Two motors and their leads lie in a robot's cast aluminium forearm, and a removable cover must close the opening beside them. Measure x from the wrist axis along the forearm, and y from its middle, in the rim's plane. The rim starts at x = 124 to 127 mm, above a wall that leans back by 22°. It is 57 mm to each side up to x = 185 and narrows to 48 mm at x = 299.

M4 threads are at (139, ±49), (219, ±48) and (289, ±41). A round boss of 96 mm diameter crosses the back end from x = 283; its axis runs along x, 35 mm below the rim. A collar begins at x = 298. Loops of lead need 15 mm above the rim. Expect knocks only, at 5 to 40 °C, and 1,500 covers a year.

The cover is moulded in PC-ABS with a 2.5 mm wall, as it bears nothing but knocks.

It runs from x = 127 to 297.7 mm, 0.3 mm short of the collar, and follows the rim's taper about 0.5 to 1 mm inside it. The front leans back, as the wall below it does. The crown is 30 mm high at the front and 24 mm at the back, so even the low end has 21.5 mm inside for the leads.

The boss rises 48 - 35 = 13 mm above the rim. A round notch of 97 mm diameter clears it by 0.5 mm all round.

Six drafted recesses open to the sides and leave a 2.5 mm floor under each screw head. Plain 4.5 mm holes suffice: the farthest screws are 175 mm apart, and 35 K shifts them by 0.3 mm against the 0.5 mm of play in two holes.

CAD program (CadQuery, mm):

```python
"""Arm 4 short cover."""

from math import atan2, cos, radians, sin, sqrt, tan
import cadquery as cq

CLEAR = {3: 3.4, 4: 4.5, 5: 5.5}

FOREARM = 400
GAP = 1  # between two links
RING_WEB = 13
J4_REDUCER = 104
COVER_WALL, RECESS, RECESS_DRAFT = 2.5, 10, 1.5
ARM_3_FRONT = 95
ARM_4_BACK = FOREARM - ARM_3_FRONT - GAP
ARM_4_COLLAR = 6
SHORT_SEAM = 35
ARM_4_ROWS = [(185, 75, 56, 95, 60, 57), (215, 73, 55, 88, 60, 56), (240, 68, 52, 77, 60, 54), (260, 60, 46, 69, 59.8, 52),
              (280, 52, 40, 63, 59.5, 50), (299, 47, 36, 59, 59, 48)]
J4_BOSS = 96
SHORT_ROWS = [(0, 0, 127, 56.5, 47.5), (12, 9, 131, 53, 40), (22, 17, 136, 43, 29), (28, 22, 142, 30, 18), (30, 24, 149, 12, 7)]  # rise at front and back, the front end, half widths
SHORT_SCREWS = [(x, s * y, s) for x, y in ((139, 49), (219, 48), (289, 41)) for s in (-1, 1)]


def inside(profile, wall):
    """A crown's (rise, inset) rows, a wall further in; the first row stays in its plane."""
    rows = []
    for k, (rise, inset) in enumerate(profile):
        (a, p), (b, q) = profile[max(k - 1, 0)], profile[min(k + 1, len(profile) - 1)]
        slope = atan2(q - p, b - a)
        rows.append((rise, inset + wall / cos(slope)) if k == 0 else (rise - wall * (1 if k == len(profile) - 1 else sin(slope)), inset + wall * cos(slope)))
    return rows


def lug_outline(x, y, way, r, z):
    """A round nose at a screw, widening by 1 in radius over the 25 it runs outward."""
    reach, flare = 25, 1
    back = -flare / reach
    side = sqrt(1 - back**2)
    far = r + flare

    def at(u, v):
        return x + way * u, y + way * v

    return (
        cq.Workplane("XY", origin=(0, 0, z))
        .moveTo(*at(-r * side, r * back))
        .threePointArc(at(0, -r), at(r * side, r * back))
        .lineTo(*at(far * side, reach + far * back))
        .threePointArc(at(0, reach + far), at(-far * side, reach + far * back))
        .close()
        .val()
    )


def cut_lugs(body, screws, d, z0, z1, draft):
    """Cuts round-nosed bodies that run outward from cover screws: their recesses, and the bosses round and under them."""
    for x, y, way in screws:
        outlines = [lug_outline(x, y, way, d / 2 + (z - z0) * tan(radians(draft)), z) for z in (z0, z1)]
        body = body.cut(cq.Workplane(obj=cq.Solid.makeLoft(outlines, True)))
    return body


def short_dome(wall):
    fronts, backs = (inside([(row[k], -row[3 + k]) for row in SHORT_ROWS], wall) for k in (0, 1))
    sections = []
    for (z0, wide), (z1, narrow), row in zip(fronts, backs, SHORT_ROWS):
        start = cq.Vector(row[2] + wall, 0, z0)
        end = cq.Vector(ARM_4_BACK - ARM_4_COLLAR - 0.3 - z1 / 30 - wall, 0, z1)
        along = end - start
        length, wide, narrow, knee = along.Length, -wide, -narrow, ARM_4_ROWS[0][0] - start.x
        sections.append(
            cq.Workplane(cq.Plane(start, along, along.cross(cq.Vector(0, 1, 0))))
            .moveTo(length, -narrow)
            .lineTo(length, narrow)
            .bezier([(length, narrow), (knee + 40, wide), (knee, wide), (0, wide)])
            .lineTo(0, -wide)
            .bezier([(0, -wide), (knee, -wide), (knee + 40, -wide), (length, -narrow)])
            .close()
            .val()
        )
    return cq.Workplane(obj=cq.Solid.makeLoft(sections))


screws = SHORT_SCREWS
hole = CLEAR[4]

# A cover's outside with its screw recesses, and its room with their bosses.
outer = cut_lugs(short_dome(0), screws, RECESS, COVER_WALL, 35, RECESS_DRAFT)
room = cut_lugs(short_dome(COVER_WALL), screws, RECESS + 4, -1, 35, RECESS_DRAFT)
room = max(room.solids().vals(), key=lambda s: s.Volume())

notch = (
    cq.Workplane("YZ", origin=(FOREARM - J4_REDUCER - RING_WEB - 1, 0, -SHORT_SEAM))
    .circle((J4_BOSS + 1) / 2)
    .extrude(RING_WEB + 1 + 10)
)
holes = (
    cq.Workplane("XY")
    .pushPoints([screw[:2] for screw in screws])
    .circle(hole / 2)
    .extrude(COVER_WALL)
)

result = outer.cut(cq.Workplane(obj=room)).cut(notch).cut(holes)
```
